On our running robot's right thigh, a drive turns a steel crank whose pin pulls the knee's rod. This part holds the pin's far end and gives the crank a second bearing.

Datum: the crank's axis at the rod's mid-plane. x points to the pin, y outboard, z square to both, away from the side to which the rod folds.

- Steel crank: face at y = -10.3. M6 screws can pass it into the drive at 25 mm radius, at 73, 107 and 163 degrees from x toward z. A 10 mm pin hole lies at 27 mm, 135 degrees.
- Crank pin: 20 mm, at x = 35, ending at y = 16.
- Rod: 20 mm thick, eye radius 19 mm. At full fold it lies 15 degrees from the crank arm, its near edge 4 mm from its centre line.
- Bearing race: 20 mm bore, 12.5 mm long, from y = 16. The thigh's wall is at y = 16.65.

The rod pulls up to 15 kN. 150 a year.

With the pin held at one end only, 15 kN would bend it and tilt the drive's output. The cheek therefore bridges over the rod: a post on the steel crank, a plate across to the pin, and a journal outside. I mill all three from one piece of 7075.

The post fills the side away from the fold. It is 20.6 mm high, so the rod has 0.3 mm on each face, and at full fold the rod's edge passes it by 1.4 mm. Three M6 screws go through it into the drive, their heads sunk 15 mm deep. A 10 mm pin beside them takes the shear.

The plate is 5.7 mm thick. If it takes half the pull, the pin presses on its hole with about 70 MPa.

The 19.95 mm journal carries the bonded steel race, as needles can't run on aluminium. As a simple beam between its bearings, the crank puts about 8 kN on the journal, or some 70 MPa at its root.

The part in FreeCAD (millimetres):

```python
"""Right crank cheek.

The left one is drawn first, with y outboard as in the brief. The mirror at the end makes it the right one, whose journal points to -y: there y is inboard.
"""

import math
import FreeCAD as App
import Part
from FreeCAD import Vector

LEAD, EDGE = 0.5, 0.3  # lead-in chamfers, large and small
BOND = 0.05
TIGHT = 0.03
CLEAR = {2: 2.4, 2.5: 2.9, 3: 3.4, 4: 4.5, 5: 5.5, 6: 6.6}
BOLT_CIRCLE, BOLT_ASIDE = 50, 28
PIN = 10
MODULE, PINION, ANNULUS = 1, 27, 81
CENTRES = MODULE * (ANNULUS - PINION) / 2
CRANK = 35
PIN_EYE = 17
ROD_PIN = 20
ROD_T = 20
FORK = ROD_T / 2 + 0.3
CHEEK_SEAT = 1
JOURNAL = 20
JOURNAL_L = 12.5
SHANK_HALF = 16
Y = Vector(0, 1, 0)


def spoke(r, angle, centre=(0, 0)):
    return centre[0] + r * math.cos(math.radians(angle)), centre[1] + r * math.sin(math.radians(angle))


def belt(circles, y):
    """A face at y whose edge runs anticlockwise round circles (x, z, radius), tangent to each."""
    outs = []
    for (u0, v0, r0), (u1, v1, r1) in zip(circles, circles[1:] + circles[:1]):
        outs.append(math.degrees(math.atan2(v1 - v0, u1 - u0) - math.acos((r0 - r1) / math.hypot(u1 - u0, v1 - v0))))
    arcs = []
    for k, (u, v, r) in enumerate(circles):
        start = outs[k - 1]
        sweep = (outs[k] - start) % 360
        points = [spoke(r, start + part * sweep, (u, v)) for part in (0, 0.5, 1)]
        arcs.append([Vector(x, y, z) for x, z in points])
    edges = []
    for arc, following in zip(arcs, arcs[1:] + arcs[:1]):
        edges += [Part.Arc(*arc).toShape(), Part.LineSegment(arc[2], following[0]).toShape()]
    return Part.Face(Part.Wire(edges))


CHEEK_POINTS = [spoke(BOLT_CIRCLE / 2, a) for a in (45 + BOLT_ASIDE, 135 - BOLT_ASIDE, 135 + BOLT_ASIDE)]
CHEEK_DOWEL = spoke(CENTRES, 135)


def make_left_crank_cheek():
    """Bridges over the rod and holds the far end of the crank pin. Its journal runs in the outer thigh, so the crank is borne on both sides."""
    first, second, third = ((*p, 8) for p in CHEEK_POINTS)
    rim = [first, second, (*CHEEK_DOWEL, 8), third]
    bridge = belt([*rim, (2, 5, 8)], -FORK).extrude(Y * (2 * FORK))
    shank = belt([(CRANK, 0, PIN_EYE), *rim, (0, 0, 20)], FORK).extrude(Y * (SHANK_HALF - FORK))

    journal = Part.makeCylinder((JOURNAL - BOND) / 2, JOURNAL_L, Vector(0, SHANK_HALF, 0), Y)
    end = [e for e in journal.Edges if e.CenterOfMass.y > SHANK_HALF + JOURNAL_L - 0.01]
    journal = journal.makeChamfer(LEAD, end)
    body = bridge.fuse(shank).fuse(journal).removeSplitter()

    cutters = []
    for x, z in CHEEK_POINTS:
        cutters += [
            Part.makeCylinder(CLEAR[6] / 2, SHANK_HALF + FORK, Vector(x, -FORK, z), Y),
            Part.makeCylinder(10.5 / 2, SHANK_HALF - CHEEK_SEAT, Vector(x, CHEEK_SEAT, z), Y),
        ]

    eye = Vector(CRANK, FORK, 0)
    cutters += [
        Part.makeCylinder(ROD_PIN / 2, SHANK_HALF - FORK, eye, Y),
        Part.makeCone(ROD_PIN / 2 + EDGE, ROD_PIN / 2, EDGE, eye, Y),
    ]

    d, depth = PIN - TIGHT, 6.5
    dowel = Vector(CHEEK_DOWEL[0], -FORK, CHEEK_DOWEL[1])
    cutters += [
        Part.makeCylinder(d / 2, depth, dowel, Y),
        Part.makeCone(d / 2 + EDGE, d / 2, EDGE, dowel, Y),
        Part.makeCone(d / 2, 0, 0.18 * d, dowel + Y * depth, Y),
    ]
    for cutter in cutters:
        body = body.cut(cutter)
    return body.removeSplitter()


shape = make_left_crank_cheek()

result = shape.mirror(Vector(0, 0, 0), Y)
Part.show(result)
```
